Two linear rails run along the upright front of a welded bridge, 6 mm plate that is not flat enough for them. Design the seat that goes between; three in a row carry each rail.

Datum: rail centre line on the bridge's face; y up, z away from the bridge.
- Rail: 23 mm wide, 1,800 mm long, base at z 20, M6 screws every 60 mm. Seats repeat every 600 mm.
- The guide blocks are 48 mm wide and pass 5.5 mm in front of the rail's base.

The carriage's weight acts down across the rail. In a crash that is 21 kN through two blocks with 58 mm long bodies, plus 5 kN pulling away from the bridge. The rail must be straight without measuring each screw. Our mill takes about 600 mm in one setting. 360 a year.

The seat has to be true after welding, so it starts as S235 flat bar with spare thickness. It is welded on, then milled to z 20 and tapped. At 598 mm it fits the mill and leaves 2 mm to the next one.

The load acts across the rail, so a shoulder stands below it. The fitter pushes the rail down on to it and tightens, and the row is straight. The shoulder is 4 mm high, under the blocks' 5.5 mm clearance, and 8.5 mm wide. In a crash 21 kN over two 58 mm lengths gives 45 MPa of pressure and 21 MPa of shear.

Above the rail the bar ends 3.5 mm past its edge, which supports the full base.

Ten M6 threads, 13 mm deep, take the pull. They are blind, so the bridge's wall stays whole behind them.

The part in FreeCAD (millimetres):

```python
"""Y rail pad."""

import FreeCAD as App
import Part
from FreeCAD import Vector


def row(count, pitch, middle=0):
    return [middle + (k - (count - 1) / 2) * pitch for k in range(count)]


# GUIDE_25
guide_w = 23
guide_pitch = 60
guide_screw = 6

Y_RAIL_HOLES = 30
PAD_T = 20
PAD_GAP = 2
PAD_THREAD = 13
RAIL_SHOULDER = 4

# a row of pads: their edges, and the shoulder that the rail is pushed against
count = 3
holes = Y_RAIL_HOLES // count
pitch = holes * guide_pitch
low = -20
high = 15
datum = -guide_w / 2

top = PAD_T + RAIL_SHOULDER
length = pitch - PAD_GAP
profile = [(low, 0), (high, 0), (high, PAD_T), (datum, PAD_T), (datum, top), (low, top)]
points = [Vector(-length / 2, y, z) for y, z in profile]
bar = Part.Face(Part.makePolygon(points + points[:1])).extrude(Vector(length, 0, 0))

drills = [
    Part.makeCylinder(guide_screw / 2, PAD_THREAD, Vector(x, 0, PAD_T - PAD_THREAD))
    for x in row(holes, guide_pitch)
]

result = bar.cut(drills)
Part.show(result)
```
